A quadcopter's battery, 95 g and 60 mm long, lies on this roof plate and presses on it with up to 8 N in a hard climb. Measured from the centre with y to the nose, it is screwed with M2 to posts at (±21.25, ±12.75) and (±16, ±47.5) mm; a battery connector stands on it with screws at x ±10.2, its solder cups and leads hanging through, and should move back from y 27.1 in steps for shorter packs; two camera plates, 2 mm thick at x ±12.5, have tabs from y 32 to 38.5 and shoulders on to y 51 that this plate must hold down. Beneath the rear half sits a transmitter that gives off up to 9 W, and the yearly need is 3,000.

The battery needs a flat bed and the transmitter needs air, so this is a routed sheet with vents. It is 1.5 mm carbon fibre laminate, T300 3K twill in epoxy, laid at 0/90. With 8 N in the middle of the 42.5 mm between posts, the moment is 85 N·mm. The 13.9 mm strip between the front window and the first vent would carry it alone at about 16 MPa.

Six post holes are countersunk to 3.8 mm so that no head touches the pack. The front pair lies ahead of it and stays plain.

Three pairs of connector holes, 6.6 mm apart, flank a window 15.4 mm wide for the cups and leads. Two horns at the nose reach to y 50.7 over the camera plates' shoulders and clamp them. Over the transmitter are a chevron, a 13 x 6.6 mm oval and a winding slot 1.3 mm wide. The 60 mm pack lies from y 22 to -38 and covers all of them but the slot's rear end, so they hardly cool the transmitter in flight. Its air must come through the open sides between the posts, across the 5.5 mm gap over its case. On the ground, without that wind, it must be kept at low power.

The model, in CadQuery:

```python
"""Top plate."""

import math
import cadquery as cq

MID_POST, END_POST = (21.25, 12.75), (16, 47.5)
PLATE_T = 1.5
M2_CLEAR = 2.2
M2_SINK = 3.8
BOSS_R = 3.2
WAIST_R = 34
TOP_SIDE_R = 14
TOP_TAIL_R = 56
HORN, NOSE_NOTCH = (11.5, 49.2, 1.5), (0, 49.5, -10)
CUT_R, WINDOW_CORNER = 0.65, 1  # least inside radius of the thin plates, and that of their windows
WINDOW = [(0, 4), (7.7, 9), (7.7, 30.8)]
TRIANGLE = [(6.6, 0), (13.5, -4.2), (13.5, 4.2)]
PLUG_HOLE_X, PLUG_Y, PLUG_HOLE_PITCH = 10.2, 27.1, 6.6
TIE_HOLE, TIE_HOLE_D = (16, 15), 2.5
VENT_W, VENT_SPAN, VENT_Y, VENT_PITCH = 1.3, 13, -34.8, 2.9
CHEVRON, CHEVRON_HOLE_Y = [(0, -10.4), (5.4, -16.6)], -15.4
OVAL_Y, OVAL_W = -25.6, 6.6
CAGE_W, SIDE_T, TAB_PLAY = 23, 2, 0.1
TOP_TAB = (32, 38.5)
CORNERS = [(-1, 1), (1, 1), (1, -1), (-1, -1)]


def quad(x, y):
    return [(sx * x, sy * y) for sx, sy in CORNERS]


def band(circles):
    """The plate inside a taut band that runs anticlockwise round circles (x, y, r); r < 0 is a hollow, 0 a corner."""
    normals = []
    for (x0, y0, r0), (x1, y1, r1) in zip(circles, circles[1:] + circles[:1]):
        ratio = (r0 - r1) / math.hypot(x1 - x0, y1 - y0)
        normals.append(math.atan2(y1 - y0, x1 - x0) - math.acos(round(ratio) if abs(ratio) > 1 - 1e-9 else ratio))
    on = lambda c, a: (c[0] + c[2] * math.cos(a), c[1] + c[2] * math.sin(a))
    outline = cq.Workplane("XY").moveTo(*on(circles[0], normals[-1]))
    for k, circle in enumerate(circles):
        arrive, leave = normals[k - 1], normals[k]
        if circle[2]:
            sweep = (leave - arrive) % math.copysign(math.tau, circle[2])
            outline = outline.threePointArc(on(circle, arrive + sweep / 2), on(circle, leave))
        start, end = on(circle, leave), on(circles[(k + 1) % len(circles)], leave)
        if math.dist(start, end) > 1e-4:
            outline = outline.lineTo(*end)
    return outline.close().extrude(PLATE_T)


def scoop(a, b, radius):
    """The hollow of that radius which touches the circles a and b from outside the band."""
    d, ra, rb = math.dist(a[:2], b[:2]), a[2] + radius, b[2] + radius
    angle = math.atan2(b[1] - a[1], b[0] - a[0]) - math.acos((d * d + ra * ra - rb * rb) / (2 * d * ra))
    return a[0] + ra * math.cos(angle), a[1] + ra * math.sin(angle), -radius


def scooped(*items):
    """A row of circles, in which each bare number becomes a hollow of that radius between its neighbours."""
    return [c if isinstance(c, tuple) else scoop(items[k - 1], items[(k + 1) % len(items)], c) for k, c in enumerate(items)]


def mirrored(half):
    """The right half of a row of circles, radii or corners, followed by its left half."""
    return [*half, *((-c[0], *c[1:]) if isinstance(c, tuple) else c for c in half[::-1] if not (isinstance(c, tuple) and c[0] == 0))]


def rounded(corners, radius):
    """A polygonal plate with round corners."""
    return cq.Workplane("XY").polyline(corners).close().extrude(PLATE_T).edges("|Z").fillet(radius)


def tab_slots(tab):
    """Slots for the side plates' tabs, with a relief at each end for the tab's square corners."""
    width, length = SIDE_T + TAB_PLAY, tab[1] - tab[0] + TAB_PLAY
    return (
        cq.Workplane("XY", origin=((CAGE_W + SIDE_T) / 2, sum(tab) / 2, 0))
        .rect(width, length)
        .extrude(PLATE_T)
        .rarray(1, length - 2 * CUT_R, 1, 2)
        .slot2D(width + 2 * CUT_R, 2 * CUT_R)
        .extrude(PLATE_T)
        .mirror("YZ", union=True)
    )


def posts(radius):
    """The bosses round the right-hand standoffs, from tail to nose."""
    return [(x, s * y, radius) for (x, y), s in ((END_POST, -1), (MID_POST, -1), (MID_POST, 1), (END_POST, 1))]


tail, rear, fore, nose = posts(BOSS_R)
plate = (
    band(scooped(*mirrored([tail, WAIST_R, rear, TOP_SIDE_R, fore, WAIST_R, nose, HORN, NOSE_NOTCH]), TOP_TAIL_R))
    .cut(rounded(mirrored(WINDOW), WINDOW_CORNER))
    .cut(rounded(TRIANGLE, CUT_R).mirror("YZ", union=True))
    .cut(tab_slots(TOP_TAB))
)

# Vents over the transmitter: a chevron, an oval and a winding slot
apex, (wing_x, wing_y), half = CHEVRON[0], CHEVRON[1], VENT_W / 2
crook = (0, apex[1] - VENT_W * math.hypot(wing_x, apex[1] - wing_y) / wing_x, -half)
chevron = band([(wing_x, wing_y, half), (*apex, half), (-wing_x, wing_y, half), crook])
oval = cq.Workplane("XY", origin=(0, OVAL_Y, 0)).slot2D(VENT_SPAN, OVAL_W).extrude(PLATE_T)
end, turn, outer, inner = VENT_SPAN / 2 - half, (VENT_SPAN - VENT_PITCH - VENT_W) / 2, VENT_PITCH / 2 + half, half - VENT_PITCH / 2
first, second = (-turn, VENT_Y - VENT_PITCH / 2), (turn, VENT_Y - 1.5 * VENT_PITCH)
winding = band([(end, VENT_Y, half), (*first, outer), (*second, inner), (-end, VENT_Y - 2 * VENT_PITCH, half), (*second, outer),
                (*first, inner)])
plate = plate.cut(chevron).cut(oval).cut(winding)

result = (
    plate.faces(">Z")
    .workplane(origin=(0, 0, PLATE_T))
    .pushPoints(quad(*MID_POST) + quad(*END_POST)[2:])
    .cskHole(M2_CLEAR, M2_SINK, 90)
    .pushPoints(quad(*END_POST)[:2] + [(0, CHEVRON_HOLE_Y)])
    .hole(M2_CLEAR)
    .pushPoints(quad(*TIE_HOLE)[:2])
    .hole(TIE_HOLE_D)
    .center(0, PLUG_Y - PLUG_HOLE_PITCH)
    .rarray(2 * PLUG_HOLE_X, PLUG_HOLE_PITCH, 2, 3)
    .hole(M2_CLEAR)
)
```
